Design the nut that closes two loose rings onto a 20 mm tube. Distances are in mm, forward from the plane where the rear ring's heel would meet the tube.

- Rear ring: heel coned 15° from square, flange 24.5 diameter, ending at 1.9.
- Front ring: 24.3 diameter from 3.1 to 6.1. It swells under load and needs backing.
- Socket: face at 8.5; plain 26.6 diameter to 10.0, then 1 1/8-20 UN male thread, full from 11.0 to 19.0. A fixed hexagon starts at 22.5.
- Tube: stops at 23.0.

From finger-tight the nut advances 1.6, and up to 0.95 more over later remakes. The rings must stay in line while the tube is pushed in. Expect 130 N m from an open spanner and, by estimate, up to 60 kN of thrust. It is undone for washing in chlorinated water and steam, and must not seize. Make 2,000 a year; keep it light.

Hexagon bar in hard-drawn 316 gives the spanner flats for nothing, and the rest is turned. The thread is silvered, because stainless on stainless seizes.

The back wall is 3 mm, which puts the tube 26 mm deep. Its face is coned 15° to match the rear ring. At the pocket's edge it is 3.6 thick: 60,000 / (π × 24.75 × 3.6) = 214 MPa in shear.

A 24.75 pocket leaves 0.125 a side around the rear ring and 0.225 around the front one, so both stay in line, and the front one meets the pocket when it swells.

The thread is 10 long and runs 1.0 past the socket's face at finger-tight. With the socket's 1.5 plain end, that leaves 2.5 before the male thread's lead reaches the end of the nut's thread. Pull-up and remakes take 1.6 + 0.95 = 2.55, which still clears, since the lead's first 0.3 is smaller than the core bore. It runs out into a core bore 2 mm long, since a relief groove would thin the wall.

At 32 across flats that wall is only 1.7, and 60 kN gives 244 MPa on average. Local yield is possible; I accept it for the mass, subject to test.

The model, in OpenSCAD:

```openscad
// Small nut. Its back face is at z = 0; the plane that the brief measures from is at z = 3 when finger-tight.

$fn = 96;

tube = 20;  // the socket takes 20 mm metric tube
thread = 1.125 * 25.4;  // 1 1/8-20 UN-2A and 2B
flats = 32;
corners = 36.5;
nut_len = 20.5;
collar = 31.5;
collar_len = 2.5;
edge = 0.5;
// inside the nut; the pocket keeps both loose ferrules in line for the tube
wall = 3;
thread_len = 10;
pocket = 24.75;

hex_chamfer = 30;
nut_play = 0.3;  // bore over the tube
mouth = 0.2;  // chamfer beyond the thread's root
// the thread runs out in its core, since a relief would thin the wall
thread_depth = 0.62;
run_out = 2;
drive_angle = 15;  // the shoulder pushes the back ferrule forward and inward

eps = 0.01;

// Height of a cone between two diameters; the angle is taken from the end face.
function rise(d0, d1, angle) = (d1 - d0) / 2 * tan(angle);

// A point of the cone on which a nut pushes its back ferrule.
function drive(d, z = 0) = [d, z + rise(tube, d, drive_angle)];

// Turns an outline of [diameter, z] points about the z axis.
module turned(outline) {
    rotate_extrude()
        polygon([for (p = outline) [p[0] / 2, p[1]]]);
}

module nut_outside() {
    turned([
        [0, 0],
        [collar - 2 * edge, 0],
        [collar, edge],
        [collar, collar_len],
        [corners, collar_len + rise(collar, corners, hex_chamfer)],
        [corners, nut_len - rise(flats, corners, hex_chamfer)],
        [flats, nut_len],
        [0, nut_len]
    ]);
}

module nut_inside() {
    hole = tube + nut_play;
    core = thread - 2 * thread_depth;
    thread_end = nut_len - thread_len;
    step = thread_end - run_out;

    turned([
        [0, nut_len + eps],
        [thread + 2 * mouth, nut_len + eps],
        [thread + 2 * mouth, nut_len],
        [thread, nut_len - mouth],
        [thread, thread_end],
        [core, thread_end],
        [core, step],
        [pocket + 2 * edge, step],
        [pocket, step - edge],
        drive(pocket, wall),
        drive(hole, wall),
        [hole, edge],
        [hole + 2 * edge, 0],
        [hole + 2 * edge, -eps],
        [0, -eps]
    ]);
}

difference() {
    // Collar and chamfered corners
    intersection() {
        translate([0, 0, -eps])
            cylinder(d = flats / cos(30), h = nut_len + 2 * eps, $fn = 6);
        nut_outside();
    }
    // Thread, run-out, pocket, drive shoulder and bore
    nut_inside();
}
```
